On a cargo robot's chassis this cover closes the corner where side wall, lid and nose panel meet, at the front right and, turned half round, at the rear left; it meets rain and knocks from feet, and 120 are needed a year. With the forward of the wall's two M5 threads as datum (x forward, y outward from the wall's face, z up, in mm), the other thread is at x -172, the wall ends at x 61 and z -41, the lid's skirt stands 1.5 proud above z 40 and ends at x 63, the nose panel's end lies at y -6.8 and reaches x 92, and the bed passes above z 69. A 122 mm upright steering drum has its axis at x -89, y -65 and its top at z -38, and a marker lamp of 46 x 8 x 3 mm, wired from behind, sits at x 78, z 29 with its top leaning back 15°.

Hollow behind and solid at one end, this shape would need a costly mould for 120 pieces a year. It is printed in PA12 powder and dyed black.

- The face is 3 mm thick and stands out far enough to clear the lid's skirt by 3.2 mm.
- Two 18 mm bosses reach back to the wall. They leave 3 mm under each M5 head, and the heads sink into 11 mm pockets, out of the way of clothing.
- Forward of the wall the cover is solid, 14 mm thick. It closes on the nose panel's end with a 0.5 mm gap and has the depth for the lamp's 3 mm pocket and a 4.5 mm hole for its lead.
- The lower lip passes 0.3 mm under the wall's edge and is cut back to clear the drum by 1.5 mm.
- The top ends at z 67, 2 mm under the bed.

The part in CadQuery (millimetres):

```python
"""Cheek A."""

import cadquery as cq

T23 = 2.28
CLEAR = {3: 3.4, 4: 4.5, 5: 5.5, 6: 6.6, 8: 9, 10: 11}  # clearance holes, ISO 273
AXLE_X = 395
STEER_Y = 272
CASE_R = 61
FRAME_X = 545
FRAME_Y = 335
SIDE_Z = 404
CHEEK = ((297, 401), (563, 401, 4), (580, 436, 8), (560, 512, 14), (297, 512))
CHEEK_Y, CHEEK_T, CHEEK_SCREWS = 345, 14, ((484, 445), (312, 445))
MARKER = ((567, 455), (557, 493))  # two points on the lamp's long axis, with its middle halfway between them


def side_plane(y):
    """Sketched as x and z; its normal is -y."""
    return cq.Workplane("XZ", origin=(0, y, 0))


SIDE_OUT = FRAME_Y + T23
MARKER_PLACE = cq.Workplane(cq.Plane(
    origin=((MARKER[0][0] + MARKER[1][0]) / 2, -CHEEK_Y, (MARKER[0][1] + MARKER[1][1]) / 2),
    xDir=(MARKER[1][0] - MARKER[0][0], 0, MARKER[1][1] - MARKER[0][1]),
    normal=(0, -1, 0),
))
MARKER_L, MARKER_W, MARKER_T = 46, 8, 3


def make_cheek_a():
    """For the front right and rear left corners.

    Drawn where it stands at the front right, in the robot's axes: x forward, y to the left, z up.
    The brief's datum lies at x 484, y -337.28, z 445, and its y runs the other way.
    """
    inner = CHEEK_T - CHEEK_Y
    cheek = side_plane(inner).polyline([corner[:2] for corner in CHEEK]).close().extrude(CHEEK_T)
    for x, z, *r in CHEEK:
        if r:
            corner = cq.selectors.NearestToPointSelector((x, inner - CHEEK_T / 2, z))
            cheek = cheek.edges("|Y").edges(corner).fillet(r[0])
    cheek = cheek.faces("<Y").edges().filter(lambda e: e.Center().x > CHEEK[0][0] + 1).fillet(2.5)

    pocket = (
        side_plane(inner)
        .center(0, SIDE_Z - 0.3)
        .rect(FRAME_X + 3, CHEEK[-1][1] - 3 - (SIDE_Z - 0.3), centered=False)
        .extrude(CHEEK_T - 3)
    )
    bosses = side_plane(-SIDE_OUT).pushPoints(CHEEK_SCREWS).circle(9).extrude(5)
    cheek = cheek.cut(pocket).union(bosses)

    cheek = (
        cheek.copyWorkplane(side_plane(-CHEEK_Y))
        .pushPoints(CHEEK_SCREWS)
        .cboreHole(CLEAR[5], 11, CHEEK_Y - SIDE_OUT - 3, 10)
    )
    cheek = cheek.copyWorkplane(MARKER_PLACE).slot2D(MARKER_L + 0.4, MARKER_W + 0.4).cutBlind(-MARKER_T)
    cheek = cheek.copyWorkplane(MARKER_PLACE).hole(4.5)

    # the lower lip clears the steering drum
    drum = cq.Workplane("XY", origin=(AXLE_X, -STEER_Y, SIDE_Z)).circle(CASE_R + 1.5).extrude(6, both=True)
    return cheek.cut(drum)


result = make_cheek_a()
```
